Each outgoing core of a 50 A box, up to 35 mm², is clamped to a fixed copper tongue 10 mm wide and 2.5 mm thick. The terminal must do this without a screw turning on the strands.

Heights are from the plastic floor under the terminal. The tongue's underside is at 13.5 mm and its top at 16 mm. An M8 × 20 set screw with a 4 mm hexagon socket is tightened from above to 3.5 Nm. A lid at 36.5 mm limits everything, including any movement while clamping. Side barriers leave 18.5 mm, and guide ribs on them leave 14.25 mm for the terminal. The core enters along the tongue and needs an opening of 10 × 10 mm.

Indoor use, sealed housing; 100,000 a year.

The terminal is a cage round the tongue. The screw goes through its roof and stands on the tongue, so tightening lifts the cage and its floor presses the core up against the copper.

The tunnel is 10.4 mm wide and 12.5 mm high: 2.5 mm for the tongue and 10 mm for the core. The cage is 25 mm high and can rise 10 mm, which totals 35 mm under the 36.5 mm lid. Its 9 mm roof gives the M8 thread more than one diameter of length.

The set screw has no head to rub, only its thread and its tip, so at 3.5 Nm and a friction of 0.15 it pushes with about 3,200 N. The 3.5 mm floor is the weakest section: with the core pressing at its middle, it bends at 3,200 × 10.4/(4 × 24.5) = 340 MPa. Half-hard free-cutting brass yields near 300, so the floor's surface yields and it keeps a slight bow. It gives way through its whole depth only at 4 × 300 × (12 × 3.5²/4)/10.4 = 4,200 N, about a third above the screw's push.

The outside is a plain 12 × 14 mm block, so it is sawn from bar. The tunnel is drilled and broached, the roof tapped, and the piece nickel plated.

CAD program (OpenSCAD, mm):

```openscad
// Terminal.

$fn = 96;

TERMINAL = [12, 14, 25];
TUNNEL = [10.4, 12.5];
TUNNEL_Z = 3.5;
TERMINAL_M = 8;
eps = 0.01;

// A box centred in x and y that stands on z = 0
module box_up(size) {
    translate([-size[0] / 2, -size[1] / 2, 0])
        cube(size);
}

// A rising cage, drawn open, 10 x 10 for up to 35 mm2: the screw stands on the tongue and draws the conductor up against its underside
module terminal() {
    difference() {
        box_up(TERMINAL);
        translate([0, 0, TUNNEL_Z]) {
            box_up([TERMINAL[0] + 2 * eps, TUNNEL[0], TUNNEL[1]]);
            cylinder(h = TERMINAL[2], d = TERMINAL_M);
        }
    }
}

terminal();
```
